An encoder at the back of a servo motor must be kept dry in coolant splash at about 100 °C, under a cover that also carries its cable socket. With z = 0 at the cover's mouth, the motor presents a flat face at z = −0.8 with a 1 mm gasket on it, a spigot 90.92 mm outside and 85 mm inside that ends at z = 5.2, and M4 threads at (27.5, 45) and every 90° on; the flat face ends 64.6 mm above the axis and has two open pockets, 9.5 mm wide and 4.5 mm high, centred 60 mm above the axis and 21.8 mm to either side, which the gasket must shut off from the inside; the encoder is 37 mm across and its wires loop back to z = 50, down to 36 mm below the axis. The socket points up, centred at z = 25.2 and 67 mm above the axis, with a 44 mm square flange, M4 screws on a 34 mm square, a tail 34 mm across and an O-ring of 37 × 1.5 mm; the cover may reach z = 80, and 10,000 a year are wanted.

The shape is a deep cup with a flat pad on its side: a die casting in A380 with one slide for the pad. Only the mouth, pad and holes are milled.

The cup is 55.2 mm deep with a 3 mm end wall, so the wires have about 2 mm behind their loop. A hollow under the pad leads them up to the socket.

The mouth is bored 91 mm to fit the spigot. Four ribs inside end at z = 5.2 and meet the spigot metal to metal. They hold the gasket at 0.8 mm, a 20 % squeeze, however hard the screws are pulled.

Long screws enter from the rear through bosses among the outside ribs. From the mouth, their holes are cored 32.5 mm deep, tapering from 7 to 5 mm, which leaves little to drill.

The pad has a groove 1.2 mm deep for the 1.5 mm O-ring, again a 20 % squeeze, and M4 threads 7.5 mm deep.

CAD program (build123d, mm):

```python
"""Encoder cover."""

import math
from build123d import *

FLANGE_T, HOUSING_L, SHIELD_T, COVER_L = 14, 167, 14, 55.2
GASKET_SET = 0.8
SHIELD_X = FLANGE_T + HOUSING_L
SHIELD_END_X = SHIELD_X + SHIELD_T
COVER_X = SHIELD_END_X + GASKET_SET
STOCK = 0.5  # left on castings where they are machined
DRAFT = 1.5
CORE_DRAFT = 4
LEAD_IN = 0.5
TAP_DRILL = {3: 2.5, 4: 3.3, 6: 5.0}
CLEARANCE = {3: 3.4, 4: 4.5, 6: 6.6}
DRILL_POINT = 140
COVER_SEAT_D, COVER_SPIGOT_L, COVER_SPIGOT_BORE = 91, 6, 85
CUP_D, CUP_END_D, CUP_WALL = 97.4, 93, 3
RIB_L = 49.2
RIB_REACH, RIB_WIDTH = (51, 49), (33.5, 31.8)  # at the mouth, at the rear
COVER_BAND, COVER_FINS, COVER_FIN_T, COVER_FIN_DRAFT = 26.6, (18.5, 24.8, 30.8), 2, 0.7
COVER_BOSS_FROM = 23
COVER_SCREW_AT = (27.5, 45)
COVER_LEAD_D, COVER_LEAD_L = 7, 33  # cored start of each screw hole
CHANNEL_W, CHANNEL_TOP, VAULT_W, VAULT_TOP, STEP_WALL = 41, 55.5, 25, 62, 4  # the hollow under the pad and the top step
COVER_STOP_W = 4.5  # four ribs inside, which the shield's spigot meets
PAD_W, PAD_TOP = 47, 67
PAD_THREAD, PAD_DRILLED = 7.5, 9
BLOCK_CORNER = 3
BLOCK_EDGE = 1.8
BLOCK_DRAFT = 1
SOCKET_SEAT_D = 35
O_RING, O_RING_GROOVE = (37, 1.5), (2.1, 1.2)  # bore and cord; width and depth, for a squeeze of 20 %
SIGNAL_X = 221
SOCKET_SCREWS = 34


def tan(degrees):
    return math.tan(math.radians(degrees))


def turn(point, degrees):
    c, s = math.cos(math.radians(degrees)), math.sin(math.radians(degrees))
    return (point[0] * c - point[1] * s, point[0] * s + point[1] * c)


def pinwheel(point):
    return [turn(point, 90 * k) for k in range(4)]


def outline(points, plane=Plane.XY):
    """A face through (u, v) corners; a third number rounds that corner."""
    with BuildSketch(plane) as face:
        with BuildLine():
            Polyline(*[p[:2] for p in points], close=True)
        make_face()
        for p in points:
            if len(p) > 2:
                fillet(face.vertices().sort_by_distance((*p[:2], 0))[0], p[2])
    return face.sketch


def half_section(points):
    """The (radius, z) section of a round feature."""
    return outline(points, Plane.XZ)


def ring_section(bore, outside, z0, z1):
    return half_section([(bore / 2, z0), (outside / 2, z0), (outside / 2, z1), (bore / 2, z1)])


def tapped_hole(size, thread, drilled):
    """A blind tapped hole down from z = 0, with its countersink and drill point."""
    r, core = size / 2, TAP_DRILL[size] / 2
    with BuildPart() as hole:
        revolve(half_section([(0, 0), (r + 0.3, 0), (r, -0.3), (r, -thread), (core, -thread), (core, -drilled), (0, -drilled - core / tan(DRILL_POINT / 2))]), Axis.Z)
    return hole.part


def core_pin(diameter, length, draft=CORE_DRAFT):
    """A tapered pin of a die, down from z = 0."""
    r = diameter / 2
    with BuildPart() as pin:
        revolve(half_section([(0, 0), (r, 0), (r - length * tan(draft), -length, min(0.8, r / 3)), (0, -length)]), Axis.Z)
    return pin.part


def o_ring_groove():
    """Under a socket's flange, down from z = 0."""
    (bore, _), (width, depth) = O_RING, O_RING_GROOVE
    with BuildPart() as groove:
        revolve(ring_section(bore, bore + 2 * width, -depth, 0), Axis.Z)
    return groove.part


COVER_SCREWS = pinwheel(COVER_SCREW_AT)
SOCKET_HOLES = pinwheel((SOCKET_SCREWS / 2, SOCKET_SCREWS / 2))
PAD_AT, COVER_SEAT_L = SIGNAL_X - COVER_X, COVER_SPIGOT_L - GASKET_SET


def pad_plane(height):
    """The top of the socket pad: x runs along the motor, from the socket's centre."""
    return Plane((0, height, PAD_AT), x_dir=(0, 0, 1), z_dir=(0, 1, 0))


def cover_rib(inner, outer, corner):
    """A rib that runs back from the mouth and stands out along +y; inner and outer are its flanks at its rear end."""
    grow = (RIB_L + STOCK) * tan(COVER_FIN_DRAFT)
    mouth = [math.copysign(RIB_WIDTH[0], f) if abs(abs(f) - RIB_WIDTH[1]) < 0.01 else f + way * grow for f, way in ((inner, -1), (outer, 1))]
    with BuildPart() as rib:
        ends = [outline([(a, 30), (b, 30), (b, reach, corner), (a, reach, corner)], Plane.XY.offset(z))
                for (a, b), reach, z in zip((mouth, (inner, outer)), RIB_REACH, (-STOCK, RIB_L))]
        loft(ends, ruled=True)
    return rib.part


def channel_section(z):
    """The hollow under the pad and the top step, which narrows to the rear."""
    inset = (z + STOCK) * tan(DRAFT)
    side, top, vault_side, vault_top, step_side, step_top = (size - inset for size in (CHANNEL_W / 2, CHANNEL_TOP, VAULT_W / 2, VAULT_TOP, RIB_WIDTH[0] - STEP_WALL, RIB_REACH[0] - STEP_WALL))
    roof = [(side, top, 2), (vault_side, top, 2), (vault_side, vault_top, 2)]
    return outline([(side, 20), *roof, *[(-x, y, r) for x, y, r in reversed(roof)], (-side, step_top, 2), (-step_side, step_top, 2), (-step_side, 20)], Plane.XY.offset(z))


def cover_stop():
    """A rib inside the cup, along +x; its end is the floor of the seat."""
    start, end = COVER_SEAT_L - STOCK, COVER_L - CUP_WALL
    with BuildPart() as rib:
        for z in (start, end):
            grow = (z - start) * tan(DRAFT)
            with BuildSketch(Plane.XY.offset(z)):
                with Locations((COVER_SPIGOT_BORE / 2 - grow, 0)):
                    RectangleRounded(6, COVER_STOP_W + 2 * grow, 0.8, align=(Align.MIN, Align.CENTER))
        loft(ruled=True)
    return rib.part


def cover_hollow():
    with BuildPart() as hollow:
        revolve(half_section([(0, -STOCK), (COVER_SEAT_D / 2 - 0.3, -STOCK), (CUP_END_D / 2 - CUP_WALL + 0.2, COVER_L - CUP_WALL, 2), (0, COVER_L - CUP_WALL)]), Axis.Z)
        with PolarLocations(0, 4, 45):
            add(cover_stop(), mode=Mode.SUBTRACT)
        loft([channel_section(-STOCK), channel_section(RIB_L - CUP_WALL)], ruled=True)
    return hollow.part


def cover_casting():
    """As it leaves the die; z = 0 is the mouth. The two sides and the underside have the same ribs."""
    mouth_r, end_r, pad_top = CUP_D / 2, CUP_END_D / 2, PAD_TOP + STOCK
    flare, edge = (RIB_L + STOCK) * tan(BLOCK_DRAFT), RIB_WIDTH[1]
    fins = [COVER_FINS[0]] + [-f for f in COVER_FINS]
    with BuildPart() as casting:
        revolve(half_section([(0, -STOCK), (mouth_r, -STOCK), (end_r, COVER_L, 1), (0, COVER_L)]), Axis.Z)
        # each side and the underside: a band, four fins and a screw boss
        with PolarLocations(0, 3, 90, 270):
            add(cover_rib(-COVER_BAND / 2, COVER_BAND / 2, 0.8))
            for at in fins:
                add(cover_rib(at - COVER_FIN_T / 2, at + COVER_FIN_T / 2, 0.8))
            add(cover_rib(COVER_BOSS_FROM, edge, 2.5))
        # the top: a plain step, and on it the socket pad
        add(cover_rib(-edge, edge, 2))
        plan = [(-STOCK - PAD_AT, -PAD_W / 2 - flare), (RIB_L - PAD_AT, -PAD_W / 2, BLOCK_CORNER), (RIB_L - PAD_AT, PAD_W / 2, BLOCK_CORNER), (-STOCK - PAD_AT, PAD_W / 2 + flare)]
        extrude(outline(plan, pad_plane(40)), pad_top - 40)
        rim = casting.faces().sort_by(Axis.Y)[-1].edges().sort_by(Axis.Z)[1:]
        chamfer(rim, BLOCK_EDGE)
        # hollow, and the way from the pad into it
        add(cover_hollow(), mode=Mode.SUBTRACT)
        with Locations(pad_plane(pad_top)):
            add(core_pin(SOCKET_SEAT_D + 0.2, pad_top - CHANNEL_TOP + 4, 2.8), mode=Mode.SUBTRACT)
            with Locations(*SOCKET_HOLES):
                add(core_pin(3, 7, 3.7), mode=Mode.SUBTRACT)
        with Locations(*[Location((*p, -STOCK), (180, 0, 0)) for p in COVER_SCREWS]):
            add(core_pin(COVER_LEAD_D, COVER_LEAD_L, 1.8), mode=Mode.SUBTRACT)
        with Locations(*[(*p, RIB_L) for p in COVER_SCREWS]):
            add(core_pin(CLEARANCE[4] - 0.3, 12, 2.8), mode=Mode.SUBTRACT)
    return casting.part


r, depth = COVER_SEAT_D / 2, COVER_SEAT_L
with BuildPart() as cover:
    add(cover_casting())
    split(bisect_by=Plane.XY, keep=Keep.TOP)
    split(bisect_by=pad_plane(PAD_TOP), keep=Keep.BOTTOM)
    revolve(half_section([(0, 0), (r + LEAD_IN, 0), (r, LEAD_IN), (r, depth), (0, depth)]), Axis.Z, mode=Mode.SUBTRACT)
    with Locations(*[(*p, RIB_L) for p in COVER_SCREWS]):
        Hole(CLEARANCE[4] / 2, RIB_L)
    with Locations(pad_plane(PAD_TOP)):
        add(o_ring_groove(), mode=Mode.SUBTRACT)
        with Locations(*SOCKET_HOLES):
            add(tapped_hole(4, PAD_THREAD, PAD_DRILLED), mode=Mode.SUBTRACT)

result = cover.part
```
